Design the lower half of a ring-shaped insulating case for a brittle magnetic core. The case is closed for life, without clamps, and sealed against damp.

Heights are from the core's lower face, radii from its axis.
- Core: radii 50 and 60 mm. It floats on soft pads and must clear the case by 0.75 mm at the sides and 1 mm below.
- Upper half, outer wall: outside radius 62.75. Its lip ends at height 3.25; its inner face, at radius 61.9, leans 1 degree to thin the tip. A shoulder inside it lies at 5.25 and sets the case height.
- Upper half, bore wall: radius 47.25. Its lip ends at 8.45, glued face at radius 48.1, same lean; shoulder at 10.75.

Enamelled wire wound over the case presses 2000 N on each wall. Halves may vary by 0.2 mm on diameter. Range -40 to 130 C, UL 94 V-0; 20,000 a year.

The cover has to meet two lips, set the height at one place only and keep the wire's load off the core.

It is injection moulded in PBT-GF30 V0, which suits the volume, the heat and the flame rating. Everything pulls straight out of the tool, with 1 degree of draft outside and 0.5 inside.

- **Outer lip:** 2.5 mm high, so it lands on the upper half's shoulder and sets the height.
- **Bore lip:** 2 mm high, stopping 0.5 mm short so that it cannot fight that seat.
- **Glued faces:** 0.3 mm from the opposite lips and leaning with them, which leaves an even gap for epoxy and 0.6 mm of play on diameter. A 0.25 mm lead-in helps them enter.
- **Lip roots:** 0.5 mm radius on the glued side, since the lips are only about 0.8 mm thick.
- **Floor:** 1.75 mm, close to the walls' 1.8 to 2 mm, for even cooling.
- **Edges:** 2 mm radius outside to spare the wire's enamel, 0.8 mm inside to keep the corner's thickness.

The model, in OpenSCAD:

```openscad
// Cover. Shallow half of the case. Its lips enter between those of the upper half.
// z = 0 is the underside of the floor, 2.75 mm below the core's lower face.

$fn = 360;

CORE_ID = 100;
CORE_OD = 120;
CASE_ID = 94.5;
CASE_OD = 125.5;
EDGE_R = 2;  // spares the enamel of the winding
// the cover's shoulders
BORE_SEAM_Z = 11;
OUTER_SEAM_Z = 5.5;
SEAM_GAP = 0.5;  // the short lip of each lap stops this far from the shoulder and leaves room for glue
FLOOR = 1.75;
INSIDE_R = 0.8;
DRAFT = 1;
INSIDE_DRAFT = 0.5;
CORE_GAP = 0.75;  // least room between core and walls, at both floors
// tapered step joint in both walls
LAP = 2;
LIP_T = 0.85;
GLUE_GAP = 0.3;
LEAD_IN = 0.25;
LIP_ROOT_R = 0.5;
SLOPE = tan(DRAFT);
INSIDE_SLOPE = tan(INSIDE_DRAFT);
BORE_R = CASE_ID / 2;
OUTER_R = CASE_OD / 2;
LONG_LIP = LAP + SEAM_GAP;
ARC_STEPS = 12;

function unit(v) = v / norm(v);
function reverse(points) = [for (i = [len(points) - 1 : -1 : 0]) points[i]];

// Arc of radius r in place of corner p, on the way from a to b.
function fillet(a, p, b, r) =
    let (
        u = unit(a - p),
        v = unit(b - p),
        half = acos(u * v) / 2,
        centre = p + unit(u + v) * r / sin(half),
        from = p + u * r / tan(half) - centre,
        start = atan2(from[1], from[0]),
        sweep = sign(cross(v, u)) * (180 - 2 * half)
    )
    [for (i = [0 : ARC_STEPS])
        let (angle = start + sweep * i / ARC_STEPS)
        centre + r * [cos(angle), sin(angle)]];

// Two points in place of corner p, each at that distance from it.
function chamfer(a, p, b, size) = [p + size * unit(a - p), p + size * unit(b - p)];

// Inner and outer radius of the core's room, at height z in either half.
function room(z) =
    let (gap = CORE_GAP + (z - FLOOR) * INSIDE_SLOPE)
    [CORE_ID / 2 - gap, CORE_OD / 2 + gap];

// Lip drafted on both faces. The glued face, at lap_r, has a round root and a lead-in.
// Its points run from the glued face to the back.
function lip(shoulder_z, lap_r, back_r, height) =
    let (
        side = sign(back_r - lap_r),
        lean = side * height * SLOPE,
        root = [lap_r, shoulder_z],
        tip = [lap_r + lean, shoulder_z + height],
        back_tip = [back_r - lean, shoulder_z + height]
    )
    concat(
        fillet(root - [side, 0], root, tip, LIP_ROOT_R),
        chamfer(root, tip, back_tip, LEAD_IN),
        [back_tip, [back_r, shoulder_z]]
    );

shoulder_w = LIP_T - LONG_LIP * SLOPE + GLUE_GAP;

// Drafted ring channel with its floor on z = 0, its walls up to their shoulders, and a lip on each.
module section(bore_h, outer_h) {
    bore_foot = [BORE_R + bore_h * SLOPE, 0];
    outer_foot = [OUTER_R - outer_h * SLOPE, 0];
    outer_shoulder = [OUTER_R, outer_h];
    bore_shoulder = [BORE_R, bore_h];
    outer_floor = [room(FLOOR)[1], FLOOR];
    bore_floor = [room(FLOOR)[0], FLOOR];
    outer_back = [room(outer_h)[1], outer_h];
    bore_back = [room(bore_h)[0], bore_h];

    polygon(concat(
        fillet(bore_shoulder, bore_foot, outer_foot, EDGE_R),
        fillet(bore_foot, outer_foot, outer_shoulder, EDGE_R),
        [outer_shoulder],
        lip(outer_h, OUTER_R - shoulder_w, outer_back[0], LONG_LIP),
        fillet(outer_back, outer_floor, bore_floor, INSIDE_R),
        fillet(outer_floor, bore_floor, bore_back, INSIDE_R),
        reverse(lip(bore_h, BORE_R + shoulder_w, bore_back[0], LAP)),
        [bore_shoulder]
    ));
}

rotate_extrude()
    section(BORE_SEAM_Z, OUTER_SEAM_Z);
```
